Swivel and tilt housing for a stereotaxic arm; 200 a year. Heights are from the seat it turns on.

- Turns on a 30 mm seat round a post of 15.97 mm, 15 high. At 10.5, from the left, an M5 x 0.5 lock pushes a 4.45 mm pad against the post.
- At 40, a disc 38 mm across and 14 thick tilts 90° each way about a front-to-back axis. The scale on its front rim must be readable at the bottom.
- Two conical bearings, 13.04 mm outside, are pressed in from front and rear; their flanges sit on faces 26 apart. A bolt draws them together by a few hundredths with up to 850 N, and they pass 4.3 N·m.
- From the rear: a 4 mm stop pin 9.5 below the tilt axis, and an M5 locating screw 15 below it.
- A degree ring, 28.4 inside and 7 high, goes round the foot, held by an M2 screw at the rear.

The bearings must close under light force, yet sit in line and tight. I turn and bore 303 bar, mill it to a fork, and ream both 13 mm seats in one line. Steel takes the press fits with 2.5 mm of wall beside each seat for the inner 4.7 mm of its depth; in the last 1 mm the bar's round clips the ears, and the wall falls to 0.7 mm at their outer faces, where the seats' mouths are chamfered.

The ears are 5.7 thick with 14.6 between them, 0.3 clear of the disc on each side. The front ear is thinned to 2 mm over 10.5 of height at its root. It bends there, so an estimated 40 N closes the cones and the rest of the bolt's force clamps. The rear ear stays full, as it carries the pin and the locating screw.

The fork's floor lies at 20.8, 0.2 under the disc's rim. A window 10 wide in front bares the scale, and the floor of its lower part carries vernier lines in the same plane. The foot is relieved by 0.3 inside 24 mm, so the turret stands on its outer rim and doesn't rock.

CAD program (build123d, mm):

```python
"""Turret."""

from math import cos, radians, sin, tan
from build123d import *

DOWN = (0, 0, -1)
LEFT = (-1, 0, 0)
BACK = (0, 1, 0)
FRONT = (0, -1, 0)
SIDES = (-1, 1)
PITCH = {1.6: 0.35, 2: 0.4, 2.5: 0.45, 3: 0.5, 4: 0.7, 5: 0.8, 6: 1.0}  # ISO 261 coarse
LEAD_IN = 0.3
TICK_DEPTH = 0.15
FINE_TICK_DEPTH = 0.1
DOWEL_GRIP = 0.02
POST_D = 16
POST_H = 15
TURRET_D, TURRET_SHOULDER, FORK_FLOOR, PIVOT_H, SWIVEL_LOCK_Z = 30, 17, 20.8, 40, 10.5
TURRET_RELIEF_D, TURRET_RELIEF = 24, 0.3
BAND_H = 7
BAND_T = 0.8
BAND_LIFT = 0.2
ANGLE_VERNIER = [1.75 * k for k in range(-4, 5)]
EAR_W, EAR_FILLET, FORK_W, FORK_GAP = 18, 4.5, 26, 14.6
SIGHT_W, SIGHT_Z, SIGHT_R = 10, (16.6, 29), 2.2  # the front ear's window on the tilt scale
FLEXURE_T, FLEXURE_H, FLEXURE_R = 2, 10.5, 2.7  # the front ear's thinned root: 0.6 kN/mm, so that 40 N close the cones
CONE_D = 13
KNUCKLE_T = 14
KNUCKLE_HALF = KNUCKLE_T / 2
TILT_STOP_R = 9.5
TILT_STOP_D = 4
LOCATOR_R = 15
LOCK_ROD_D = 5
LOCK_PITCH = 0.5
LOCK_TAP_L = 5.5
LOCATOR = (11, 5, 8, 4, 5, 5.5)


def spin(*points, mode=Mode.ADD):
    """Revolves a half section of (diameter, z) points about Z."""
    with BuildSketch(Plane.XZ) as half:
        Polygon(*[(d / 2, z) for d, z in dict.fromkeys(points)], align=None)
    revolve(half.sketch, Axis.Z, mode=mode)


def block(x, y, z, mode=Mode.ADD):
    """A box between two values on each axis."""
    with Locations((sum(x) / 2, sum(y) / 2, sum(z) / 2)):
        Box(abs(x[1] - x[0]), abs(y[1] - y[0]), abs(z[1] - z[0]), mode=mode)


def toward(at, out):
    """The place at a point whose Z points along out."""
    return Plane(at, z_dir=out).location


def holes(mouths, out, *steps, lead=0.0):
    """Sinks a hole of (diameter, depth) steps at each mouth, against out; lead chamfers its mouth."""
    points, top = [(0, 0), (steps[0][0] + 2 * lead, 0)], lead
    for d, depth in steps:
        points, top = points + [(d, -top), (d, -depth)], depth
    with BuildPart() as tool:
        spin(*points, (0, -top))
    with Locations(*[toward(mouth, out) for mouth in mouths]):
        add(tool.part, mode=Mode.SUBTRACT)


def tapped(d, depth):
    """The steps of a blind tapped hole: the thread, and the core hole beyond it."""
    return (d, depth), (d - PITCH[d], depth + 2 * PITCH[d])


def ticks(marks, depth=TICK_DEPTH):
    """Engraves a vee line for each (start, direction, length, normal of the face)."""
    for length in {mark[2] for mark in marks}:
        with BuildPart() as line:
            with BuildSketch():
                Polygon((-depth, 0), (depth, -2 * depth), (depth, 2 * depth), align=None)
            extrude(amount=length)
        with Locations(*[Plane(start, normal, way).location for start, way, long, normal in marks if long == length]):
            add(line.part, mode=Mode.SUBTRACT)


def angle_vernier(longest):
    """The angle and length of each line of the tilt scale's vernier; the middle one is the index."""
    return [(a, longest * (0.6 if a else 1)) for a in ANGLE_VERNIER]


BAND_SEAT_D = TURRET_D - 2 * BAND_T - 0.1
TURRET_TICKS = [(((PIVOT_H - FORK_FLOOR) * tan(radians(a)), -KNUCKLE_HALF, FORK_FLOOR + 0.05), (sin(radians(a)), 0, -cos(radians(a))), length, FRONT) for a, length in angle_vernier(2)]


def make_turret_blank():
    with BuildPart() as blank:
        spin((0, TURRET_RELIEF), (TURRET_RELIEF_D, TURRET_RELIEF), (TURRET_RELIEF_D, 0), (BAND_SEAT_D, 0), (BAND_SEAT_D, BAND_LIFT + BAND_H), (TURRET_D, BAND_LIFT + BAND_H),
             (TURRET_D, PIVOT_H + EAR_W / 2), (0, PIVOT_H + EAR_W / 2))
        holes([(0, 0, TURRET_RELIEF)], DOWN, (POST_D, POST_H), lead=0.5)
    return blank.part


with BuildPart() as turret:
    add(make_turret_blank())
    with BuildSketch(Plane.XZ) as outline:
        Rectangle(2 * TURRET_D, TURRET_SHOULDER, align=(Align.CENTER, Align.MIN))
        Rectangle(EAR_W, PIVOT_H, align=(Align.CENTER, Align.MIN))
        with Locations((0, PIVOT_H)):
            Circle(EAR_W / 2)
        fillet(outline.vertices().group_by(Axis.Y)[1].sort_by(Axis.X)[1:3], EAR_FILLET)
    extrude(amount=TURRET_D, both=True, mode=Mode.INTERSECT)
    for y in ((-TURRET_D, -FORK_W / 2), (-FORK_GAP / 2, FORK_GAP / 2), (FORK_W / 2, TURRET_D)):
        block((-TURRET_D, TURRET_D), y, (FORK_FLOOR, 2 * PIVOT_H), Mode.SUBTRACT)
    holes([(-TURRET_D / 2, 0, SWIVEL_LOCK_Z)], LEFT, (LOCK_ROD_D, LOCK_TAP_L), (LOCK_ROD_D - LOCK_PITCH, TURRET_D / 2))
    holes([(0, BAND_SEAT_D / 2, BAND_LIFT + BAND_H / 2)], BACK, *tapped(2, 4))
    with BuildSketch(Plane.XZ.offset(KNUCKLE_HALF)):  # the window's floor carries the vernier, in the plane of the knuckle's scale
        with Locations((0, sum(SIGHT_Z) / 2)):
            RectangleRounded(SIGHT_W, SIGHT_Z[1] - SIGHT_Z[0], SIGHT_R)
    extrude(amount=TURRET_D, mode=Mode.SUBTRACT)
    with BuildSketch(Plane.YZ):
        with Locations((FLEXURE_T - FORK_W / 2, FORK_FLOOR)):
            RectangleRounded(FORK_W / 2, FLEXURE_H, FLEXURE_R, align=(Align.MIN, Align.MIN))
    extrude(amount=TURRET_D, both=True, mode=Mode.SUBTRACT)
    for s in SIDES:
        holes([(0, s * FORK_W / 2, PIVOT_H)], (0, s, 0), (CONE_D, FORK_W / 2), lead=LEAD_IN)
    holes([(0, FORK_W / 2, PIVOT_H - TILT_STOP_R)], BACK, (TILT_STOP_D - DOWEL_GRIP, FORK_W / 2))
    holes([(0, FORK_W / 2, PIVOT_H - LOCATOR_R)], BACK, (LOCATOR[4], FORK_W / 2))
    ticks(TURRET_TICKS, FINE_TICK_DEPTH)

result = turret.part
```
